- Needed: 3,000 a year, for a height gauge with a 1 mm main scale that must read to 0.02 mm.
- Datum: beam centre x 0, y 0; z 0 at the slider's lower end. The user looks from −y.
- Slider: 74.5 mm long, front face at y −5. Its groove spans x −15 to −10 and y −3.5 to −1.0, open toward the beam.
- Clamping: two M2 screws with 1 mm dog points push toward −y at x −13, z 11.25 and 63.25.
- Beam: scale face at y −3, lines from x −7 to at least −2.5. Its rebate, floor at y −2.4, spans x −11 to −8.5; this part also keeps the slider from lifting off there.
- Zero line at z 9, adjustable by at least 0.5 mm either way.
- Parallax: reading edge no more than 0.15 mm above the scale. Oil and fingers.

Fifty divisions over 49 mm make each 0.98 mm, which gives the 0.02 mm reading. They fit between z 9 and 58 on a plate as long as the slider.

One constant section forms the tongue, step and reading edge, so the plate is sawn from drawn C45, then ground, graduated and chromed. The tongue, 2.35 mm thick, is pressed against the groove's front face. A step at y −2.44 runs 0.04 mm from the rebate floor and holds the slider on the beam.

The front slopes at 20° from flush with the slider down to the reading edge at x −4.8. That edge stands 0.1 mm above the scale and its underside clears it by 0.06 mm. The edge is therefore only 0.04 mm thick and must be protected from knocks.

Slots 2.5 mm long in the tongue give the 1 mm dog points 0.75 mm of movement either way for zeroing.

The part in CadQuery (millimetres):

```python
"""Vernier plate."""

from math import radians, tan
import cadquery as cq

GROUND_PLAY = 0.04
BEAM_T = 6
REBATE = 0.6
SCALE_Y = -BEAM_T / 2
REBATE_Y = SCALE_Y + REBATE
TICK_W, TICK_ANGLE = 0.12, 60
TICK_DEPTH = TICK_W / 2 / tan(radians(TICK_ANGLE / 2))
WINDOW = (-4.8, 6.7)
LIP_CLEAR_W = 17.5
SLIDER_H = 74.5
SLIDER_LOCK, SLIDER_GIB_SCREW = SLIDER_H / 2, 26
KEEP_Y = REBATE_Y - GROUND_PLAY
VERNIER_ZERO, VERNIER_N, VERNIER_SPAN, VERNIER_L = 9, 50, 49, (1.8, 3)
VERNIER_X, VERNIER_BEVEL = -10, 20
VERNIER_GAP, VERNIER_EDGE_Y = 0.06, SCALE_Y - 0.1
TONGUE_X = (-14.7, -11.3)
TONGUE_Y = -3.5
TONGUE_T = 2.35
VERNIER_SCREWS = [(-13, SLIDER_LOCK + side * SLIDER_GIB_SCREW) for side in (-1, 1)]
VERNIER_SLOT_L = 2.5
VERNIER_SLOT_W = 1.5
VERNIER_SLOT_DEPTH = 0.7


def ticks(pitch, lengths):
    """Vee lines in the face y = 0, each from x = 0, stepping up z."""
    vee = [(TICK_DEPTH, 0), (-TICK_DEPTH, TICK_W), (-TICK_DEPTH, -TICK_W)]
    return cq.Compound.makeCompound(
        [
            cq.Workplane("YZ", origin=(0, 0, i * pitch)).polyline(vee).close().extrude(length).val()
            for i, length in enumerate(lengths)
        ]
    )


def vernier_section(stock=0):
    """stock: what is left for grinding. The middle step of its back keeps the slider in the beam's rebate."""
    (end, root), step, edge = TONGUE_X, -LIP_CLEAR_W / 2, WINDOW[0]
    front, back, keep, under = TONGUE_Y - stock, TONGUE_Y + TONGUE_T, KEEP_Y + stock, SCALE_Y - VERNIER_GAP + stock
    bevel = [(x, VERNIER_EDGE_Y - stock - (edge - x) * tan(radians(VERNIER_BEVEL))) for x in (VERNIER_X, edge)]
    return [(end, back), (end, front), (VERNIER_X, front), *bevel, (edge, under), (step, under), (step, keep), (root, keep), (root, back)]


plate = cq.Workplane("XY").polyline(vernier_section()).close().extrude(SLIDER_H)

slots = (
    cq.Workplane("XZ", origin=(0, TONGUE_Y + TONGUE_T, 0))
    .pushPoints(VERNIER_SCREWS)
    .slot2D(VERNIER_SLOT_L, VERNIER_SLOT_W, 90)
    .extrude(VERNIER_SLOT_DEPTH)
)
plate = plate.cut(slots)

bevel_face = cq.Location((WINDOW[0], VERNIER_EDGE_Y, VERNIER_ZERO), (0, 0, VERNIER_BEVEL)) * cq.Location((TICK_W, 0, 0))
scale = ticks(VERNIER_SPAN / VERNIER_N, [-VERNIER_L[i % 5 == 0] - TICK_W for i in range(VERNIER_N + 1)])
plate = plate.cut(scale.moved(bevel_face))

result = plate
```
